Design the bottom of the platform's centre enclosure. The origin is the centre, y points to the rear, and heights are from the floor.

Three panels stand round it at 120°, outer faces 233.5 mm from the centre. Their flanges, underside at 16 mm, have M8 nuts at y 214.5, x ±43 and ±128 for the rear one. Three feet start 281 mm out, midway between panels.

It carries a circuit board on M3 spacers at (±42, ±32), an M5 earth stud at (22, 56) and an M4 cable post at (−5, 80). Small cable clips are screwed on with M4 from above at (−62, −170) and (−62, −95), and again at 120° and 240°. No one can reach below once the platform stands.

Cooling air for three motors enters here. It ties the panels together but bears little weight. 150 a year, indoors.

A flat sheet is enough: the panels' flanges stiffen its rim, and the load is a board and some cables. I use 3 mm DC01, laser cut and powder coated, with no bends.

Lying against the flanges it occupies 13 to 16 mm above the floor. The twelve M8 screws go up from below; their 8 mm heads leave 5 mm to the floor. The outline has three long sides at 229 mm, just inside the panels, and its cut corners end about 30 mm short of the feet.

The clips must be changed from above, so their six holes are tapped M4 in the sheet itself. Four turns are enough for a nylon clip. Board, post and earth stud are fitted before the plate goes in, so they have plain holes. The coat is masked at the threads and at the earth stud.

Air enters through six triangles with 70 mm sides, two toward each panel, between the board and the rim.

The part in FreeCAD (millimetres):

```python
"""Floor plate. z = 0 is its underside, 13 mm above the floor."""

import math
import FreeCAD as App
import Part
from FreeCAD import Vector

SHEET = 3
CLEAR = {3: 3.4, 4: 4.5, 5: 5.5, 6: 6.6, 8: 9, 10: 10.2}
FLOOR_SCREW_R = 214.5
FLOOR_SCREWS = (-128, -43, 43, 128)
FLOOR_EDGE = [(137, 229, 5), (168, 212, 8)]
FLOOR_VENTS, FLOOR_VENT_R, FLOOR_VENT_SIDE = (-5, 87), 103, 70
HOME_LEAD = 4
CLIP_REACH = {4: 10, 6: 11, 10: 13}
CLIP_T, CLIP_R = 52, (170, 95)  # beside the motor, where a driver comes down on the screws
CLIP_HOLES = [(CLIP_T + CLIP_REACH[HOME_LEAD], r) for r in CLIP_R]
POST = (-5, 80)
EARTH_STUD = (22, 56)
JUNCTION_HOLES = [(sx * 42, sy * 32) for sx in (1, -1) for sy in (1, -1)]


def turned(point, degrees):
    """A point of the plan, turned about the centre."""
    c, s = math.cos(math.radians(degrees)), math.sin(math.radians(degrees))
    return (point[0] * c - point[1] * s, point[0] * s + point[1] * c, *point[2:])


def both(half):
    """The corners of a symmetric outline from those of its right half."""
    return [*half, *[(-p[0], *p[1:]) for p in reversed(half)]]


def outline(corners):
    """A face through corners (x, y, radius)."""
    points = [Vector(x, y, 0) for x, y, radius in corners]
    arcs = []
    for i, (x, y, radius) in enumerate(corners):
        p = points[i]
        back = (points[i - 1] - p).normalize()
        ahead = (points[(i + 1) % len(points)] - p).normalize()
        half = back.getAngle(ahead) / 2
        reach = radius / math.tan(half)
        middle = (back + ahead).normalize() * (radius / math.sin(half) - radius)
        arcs.append((p + back * reach, p + middle, p + ahead * reach))
    edges = []
    for i, arc in enumerate(arcs):
        edges.append(Part.Arc(*arc).toShape())
        edges.append(Part.LineSegment(arc[2], arcs[(i + 1) % len(arcs)][0]).toShape())
    return Part.Face(Part.Wire(edges))


def triangle(x, base, side, radius):
    """An equilateral vent with round corners, in a row that stands on base."""
    high = side * math.sqrt(3) / 2
    return outline([(x - side / 2, base, radius), (x + side / 2, base, radius), (x, base + high, radius)])


def holes(points, diameter):
    """Cutters for round holes through the sheet."""
    return [Part.makeCylinder(diameter / 2, SHEET + 2, Vector(x, y, -1)) for x, y in points]


FLOOR_CLIP_HOLES = [turned(at, 180 + 120 * k) for k in range(3) for at in CLIP_HOLES]

floor = outline([turned(p, 120 * k) for k in range(3) for p in both(FLOOR_EDGE[::-1])])
floor = floor.extrude(Vector(0, 0, SHEET))

cutters = []
for k in range(3):
    for x in FLOOR_VENTS:
        vent = triangle(x, FLOOR_VENT_R, FLOOR_VENT_SIDE, 4).extrude(Vector(0, 0, SHEET + 2))
        vent.translate(Vector(0, 0, -1))
        cutters.append(vent.rotated(Vector(0, 0, 0), Vector(0, 0, 1), 120 * k))
cutters += holes([turned((x, FLOOR_SCREW_R), 120 * k) for k in range(3) for x in FLOOR_SCREWS], CLEAR[8])
cutters += holes(JUNCTION_HOLES, CLEAR[3])
cutters += holes([EARTH_STUD], CLEAR[5])
cutters += holes([POST], CLEAR[4])
cutters += holes(FLOOR_CLIP_HOLES, 4)  # M4

result = floor.cut(cutters)
Part.show(result)
```
